On the chassis wall of a delivery robot, this part holds one end of a fixed 24 mm suspension shaft and anchors the link that takes the wheel motor's reaction. Measured from the shaft's axis, three M5 screws come through the 3 mm wall from inside, 19 mm to each side and 52 mm above, and the link's M6 shoulder screw stands 74 mm above; a 32 mm spacer on the shaft bears on the outer face, and the link's bush runs 13.3 mm from the wall. The shaft must neither turn nor rattle under 630 N from bumps, the link pulls or pushes with up to 410 N, road spray reaches everything, and 800 are needed a year.

The shaft needs a longer seat than a 3 mm wall gives, and the link needs a deep thread. A flat 12.7 mm plate of 6061 gives both: the bore sees 630/(24 x 12.7) = 2.1 MPa, and the M6 thread runs right through. It also fits inside the 13.3 mm left by the link's bush.

The outline is cut from plate; then the bore is reamed and the holes tapped in one jig, which keeps the link's anchor true to the shaft. Anodising protects it from spray.

The plate is 54 mm wide at the shaft and tapers to a round ear, because the link's 410 N bends it less towards the top. The side screw holes begin 16.5 mm from the axis, just outside the spacer. An M5 set screw enters from below, through the middle of the plate's thickness, with almost 4 mm of metal on either side, and keeps the shaft from turning.

The part in FreeCAD (millimetres):

```python
"""Pivot collar."""

import FreeCAD as App
import Part
from FreeCAD import Vector

THICK_PLATE = 12.7
SHAFT_D = 24
ANCHOR_UP = 74
LINK_THREAD = 6
COLLAR_SCREWS = [(-19, 0), (19, 0), (0, 52)]
UP = Vector(0, 0, 1)


def outline(corners, thick):
    """A polygon; a third number rounds that corner."""
    points = [Vector(x, y, 0) for x, y, r in corners]
    shape = Part.Face(Part.makePolygon(points + points[:1])).extrude(UP * thick)
    for x, y, r in corners:
        middle = Vector(x, y, thick / 2)
        shape = shape.makeFillet(r, [e for e in shape.Edges if e.CenterOfMass.distanceToPoint(middle) < 1e-3])
    return shape


COLLAR_HALF, COLLAR_FOOT = 27, -20


def collar_profile():
    """About the cross shaft, y is up; its ear holds the torque link."""
    top = ANCHOR_UP + 10
    return [(-COLLAR_HALF, COLLAR_FOOT, 8), (COLLAR_HALF, COLLAR_FOOT, 8), (COLLAR_HALF, 10, 20), (8, top, 8), (-8, top, 8), (-COLLAR_HALF, 10, 20)]


def hole(radius, x, y):
    return Part.makeCylinder(radius, THICK_PLATE + 2, Vector(x, y, -1), UP)


collar = outline(collar_profile(), THICK_PLATE)
collar = collar.cut(hole(SHAFT_D / 2, 0, 0))
for x, y in COLLAR_SCREWS:
    collar = collar.cut(hole(2.5, x, y))
collar = collar.cut(hole(LINK_THREAD / 2, 0, ANCHOR_UP))
collar = collar.cut(Part.makeCylinder(5 / 2, -COLLAR_FOOT + 1, Vector(0, 0, THICK_PLATE / 2), Vector(0, -1, 0)))

result = collar
Part.show(result)
```
